Drivers seek stations with a lever that swings 15 degrees each way round the volume knob of a car radio, and a switch under it brings it back to the middle. Measured from the dial's axis and the circuit board's front face, the switch offers a turning sleeve 21.09 mm across, 2.5 to 5.6 mm up, with a keyway 1.6 mm wide cut in to 9.65 mm radius on the right; the shell's opening is 27.2 mm across, its face is at most 9.7 mm up, and the front's edge is 20 mm to the left. The volume knob, fitted afterwards, has a flange 22.6 mm across that starts 9.2 mm up, over a body 17.4 mm across; a finger may push with 10 N, lamps behind should make the part glow, and 200,000 are needed a year.

Light has to pass through it, so the ring is moulded in translucent ABS. Its 21.0 mm bore is a push fit, 0.09 mm tight, on the switch's sleeve.

A 1.5 mm wide key takes the turning load, not the fit. At 10 N on the finger ridge, 15.4 mm out, the key carries 10 x 15.4 / 10.1 = 15 N on a 1.5 x 2.8 mm root, or 3.6 MPa.

Outside, the ring is 26.6 mm across and leaves 0.3 mm in the opening. A ledge inside lies 0.4 mm under the volume knob's flange, so the knob keeps the ring from coming off. The lever reaches 19.3 mm to the left, just inside the front's edge, and its underside clears the face by at least 0.3 mm. A 2 mm high ridge along it gives the fingertip something to push sideways.

CAD program (CadQuery, mm):

```python
"""Seek ring, about the dial's axis; z = 0 lies 5.8 mm behind the circuit board's front face."""

import cadquery as cq

DIAL_R = 13.3

# the pointer, with its raised grip
pointer = (
    cq.Sketch()
    .polygon([(-10, 8.3), (-19.3, 4), (-19.3, -4), (-10, -8.3), (-10, 8.3)])
    .vertices("<X")
    .fillet(1.5)
)
grip = cq.Sketch().rect(6.8, 3.8).vertices().fillet(1.4)

body = cq.Workplane("XY", origin=(0, 0, 15.8)).placeSketch(pointer).extrude(2.4, taper=8)
body = body.union(
    cq.Workplane("XY", origin=(-15.4, 0, 18.2)).placeSketch(grip).extrude(2, taper=20)
)
body = body.cut(cq.Workplane("XY", origin=(0, 0, 15)).circle(23.4 / 2).extrude(6))

# the volume knob shuts it in
ring = (
    cq.Workplane("XZ")
    .moveTo(10.5, 8.6)
    .lineTo(DIAL_R - 0.12, 8.6)
    .lineTo(DIAL_R, 15.8)
    .lineTo(DIAL_R, 16.6 - 0.5)
    .tangentArcPoint((DIAL_R - 0.5, 16.6), relative=False)
    .lineTo(11.7, 16.6)
    .lineTo(11.65, 14.6)
    .lineTo(10.55, 14.6)
    .lineTo(10.5, 11.4)
    .close()
    .revolve(360, (0, 0, 0), (0, 1, 0))
)

# key
key = cq.Workplane("XY", origin=(9.7, -0.75, 8.6)).box(0.9, 1.5, 2.8, centered=False)

result = body.union(ring).union(key)
```
